Two identical arms hold a lamp head between them; 40 are needed a year, for indoor use.

Origin: the yoke's top face at the swivel axis; x out from the face, y toward the figure's head, mm. The arm stands in a mortise 10.4 along y, 6.4 wide and 3 deep, centred at y = 9. An M3 screw comes up through the mortise floor and reaches 7 beyond it. The yoke is 17 wide there, from y = 0.5 to 17.5.

The lamp tilts about an axis at x = 54.6, y = 27.8, on a 5.6 diameter trunnion. The trunnion's shoulder and its retaining lug leave 6.6 between them. The lug is 2.8 wide and stands 7.5 from the axis; the arm must pass over it at assembly and be held behind it afterwards. A silicone plug, 3 in diameter and 4 long, goes into the arm to press on the trunnion with 2.4 N. A sideways push of up to 1.8 N may act at the tilt axis.

The end of the arm has three jobs: bearing, latch and brake. I make it an open ring, 14.4 mm across, with a 5.9 mm bore. A 3.3 mm gap toward the head lets the lug through; once the arm is turned, the ring lies behind it.

Opposite the gap is a pocket for the plug, which is put in through the gap. Its floor is 6.1 mm from the axis, so the 4 mm plug reaches to 2.1 mm and is squeezed by the trunnion's 2.8 mm radius. The pocket is 3.6 mm wide across the arm, so the silicone can bulge.

The arm is 6 mm thick, and the forearm 8 mm wide. Under 1.8 N at 54.6 mm the tenon's root sees 98 / (10 x 6² / 6) = 1.6 MPa if solid; the partial fill raises that, with ample room left.

It is printed in red PLA on its side, so the layers run round the ring. A 10 x 6 mm tenon with a drilled pilot enters the yoke.

CAD program (CadQuery, mm):

```python
"""Arm."""

from math import cos, radians, sin
import cadquery as cq

M3_CLEAR = 3.4
M3_PILOT = 2.5
SHORT_SCREW = 10
PILOT_PAST = 1.6  # the pilot's depth beyond a screw's tip
LEAD_IN = 0.4
PLATE_T = 6  # the arm's thickness, and the yoke's
TENON_Y, TENON_W, TENON_L = 9, 10, 3  # each is screwed onto the floor of its mortise
FOOT_W, FOOT_RAMP = 14.6, 3.2
ELBOW, ELBOW_R = (13.6, 4.4), 10
ARM_L, ARM_W, ARM_ANGLE = 49, 8, 20  # the forearm
WRIST = (54.6, 27.8)  # the tilt axis
HAND_D, HAND_BORE, HAND_GAP, WRIST_R = 14.4, 5.9, 3.3, 5
PLUG_D = 3
POCKET_W = 3.6
POCKET_FLOOR = 6.1
ARM_GRIP = SHORT_SCREW - (PLATE_T - TENON_L)


def pilot(grip):
    """The hole for a screw that reaches so far in, with its lead-in."""
    return {"diameter": M3_PILOT, "cskDiameter": M3_CLEAR, "cskAngle": 90, "depth": grip + PILOT_PAST}


def corner(point):
    """The upright edge at a corner of the side profile."""
    return cq.selectors.NearestToPointSelector(point.toTuple())


along = cq.Vector(cos(radians(ARM_ANGLE)), sin(radians(ARM_ANGLE)), 0)
across = cq.Vector(-along.y, along.x, 0) * ARM_W
elbow = cq.Vector(*ELBOW, 0)
hand = elbow + along * ARM_L
crook = elbow + across + along * (ARM_W / 4)
wrist = cq.Vector(*WRIST, 0)

side = [
    cq.Vector(0, TENON_Y - FOOT_W / 2, 0),
    cq.Vector(FOOT_RAMP, ELBOW[1], 0),
    elbow,
    hand,
    wrist + cq.Vector(along.x, -along.y, 0) * (HAND_D / 2),
    wrist,
    hand + across - along * ARM_W,
    crook,
    cq.Vector(0, TENON_Y + FOOT_W / 2, 0),
]
arm = (
    cq.Workplane("XY")
    .polyline(side)
    .close()
    .extrude(PLATE_T / 2, both=True)
    .edges(corner(elbow) + corner(crook))
    .fillet(ELBOW_R)
    .edges(corner(hand))
    .fillet(WRIST_R)
)

# the hand is an open ring round its trunnion
arm = arm.union(cq.Workplane("XY").center(*WRIST).circle(HAND_D / 2).extrude(PLATE_T / 2, both=True))
arm = arm.cut(
    cq.Workplane("XY")
    .box(HAND_GAP, HAND_D, 2 * PLATE_T, centered=(True, False, True))
    .translate((*WRIST, 0))
)

arm = arm.union(cq.Workplane("XY").box(TENON_L, TENON_W, PLATE_T).translate((-TENON_L / 2, TENON_Y, 0)))
arm = arm.faces("<X").edges().chamfer(LEAD_IN)

# the bore, with a lead-in on each side
for face, z in ((">Z", PLATE_T / 2), ("<Z", -PLATE_T / 2)):
    arm = (
        arm.faces(face)
        .workplane(origin=(*WRIST, z))
        .cskHole(HAND_BORE, HAND_BORE + 2 * LEAD_IN, 90, depth=PLATE_T)
    )

# the friction plug's pocket, filled through the gap; the plug bulges sideways
arm = arm.cut(
    cq.Workplane("XY")
    .box(PLUG_D, POCKET_FLOOR, POCKET_W)
    .translate((WRIST[0], WRIST[1] - POCKET_FLOOR / 2, 0))
)

arm = arm.faces("<X").workplane(origin=(-TENON_L, TENON_Y, 0)).cskHole(**pilot(ARM_GRIP))

result = arm
```
